When a robot's forearm rises too far, this block under its wrist eye must strike a buffer and halt it at 14.5° above level. Measured from the wrist pivot, it mounts on a flat machined pad of the cast-iron forearm, 53 mm out, whose normal points 45° below the forearm's axis; at the moment of contact the buffer's face is level, 28 mm below the pivot, 80 mm wide, and reaches from 64 to 108 mm ahead. The elbow drive's peak torque, with no weight deducted, then presses 150 kN straight down on it, nothing may stand more than 106 mm from the pivot, and 300 are needed a year.

The striking face must lie level at 14.5°, while the pad then slopes. The face is therefore sawn at 30.5° from the pad's normal, which makes the block lean forward. It reaches 97 mm ahead of the pivot, covers 33 mm of the buffer, and swings inside 105 mm. It is 80 mm wide like the buffer. Heat-treated 42CrMo4 flat, sawn with one end bevelled and a corner taken off the other, gives this shape with little milling.

Of the 150 kN, 129 run along the pad. Two hardened 16 mm dowels take them at 320 MPa of shear. Their holes are reamed together with the forearm's, so that both bear.

The rest pulls the block off its pad. Prying about the heel brings some 240 kN onto three M12 screws of class 12.9, which is about their proof load. This joint has no reserve at the full figure, so it should be load-tested.

The same prying sets the thickness of the heel. The pad presses back on it with 164 kN, 25 mm behind the middle of the dowels. A block that tapered to an edge there would have only 48 x 17 mm of steel left beside the dowels. That would make some 1,800 MPa, and the steel yields at about 650. As such a heel bent, the screws' lever would shorten too, and they would pass their proof load. The block therefore keeps its full 45 mm of thickness as far as 35 mm down the pad, and slopes from there to 28 mm at the heel, which at full thickness would swing out to 118 mm. The dowel holes go right through. The stress beside the dowels is under 300 MPa. Between the screws' counterbores the outer edge is pressed at some 690 MPa, so it may yield slightly at the full figure, but the whole section there bears 1.8 times this bending.

The model, in CadQuery:

```python
"""Pitch toe, which meets the 150 kN of the elbow drive's peak torque. The forearm's pad is z = 0, with Z pointing out of it; X runs down the pad from the edge where the striking face begins."""

from math import radians, tan
import cadquery as cq

PITCH_STOP = 14.5
TOE, TOE_HEEL, TOE_LEAN = (64, 80, 45), (35, 28), 45  # length on the pad, width, height; how far down the pad it keeps that height, and its height at the heel, which prying bends; how far the pad's normal points below the forearm's axis
CLEARANCE = {3: 3.4, 4: 4.5, 5: 5.5, 6: 6.6, 8: 9, 10: 11, 12: 13.5, 16: 17.5, 20: 22}
HEADS = {3: (5.5, 2.5), 4: (7, 3), 5: (8.5, 4), 6: (10, 5), 8: (13, 6), 10: (16, 8), 12: (18, 10), 16: (24, 14), 20: (30, 17)}  # ISO 4762: head, key

TOE_SLANT = TOE_LEAN - PITCH_STOP
TOE_SPOTS = [(22, y) for y in (-27, 0, 27)]
TOE_DOWELS = [(39, y) for y in (-14, 14)]

long, wide, high = TOE
toe = (
    cq.Workplane("XZ")
    .polyline([(0, 0), (long, 0), (long, TOE_HEEL[1]), (TOE_HEEL[0], high), (-high * tan(radians(TOE_SLANT)), high)])
    .close()
    .extrude(wide / 2, both=True)
    .copyWorkplane(cq.Workplane("XY", origin=(0, 0, high)))
    .pushPoints(TOE_SPOTS)
    .cboreHole(CLEARANCE[12], HEADS[12][0] + 2, 26)  # screws of class 12.9; the dowels take the shear
    .pushPoints(TOE_DOWELS)
    .hole(16)
)

result = toe
```
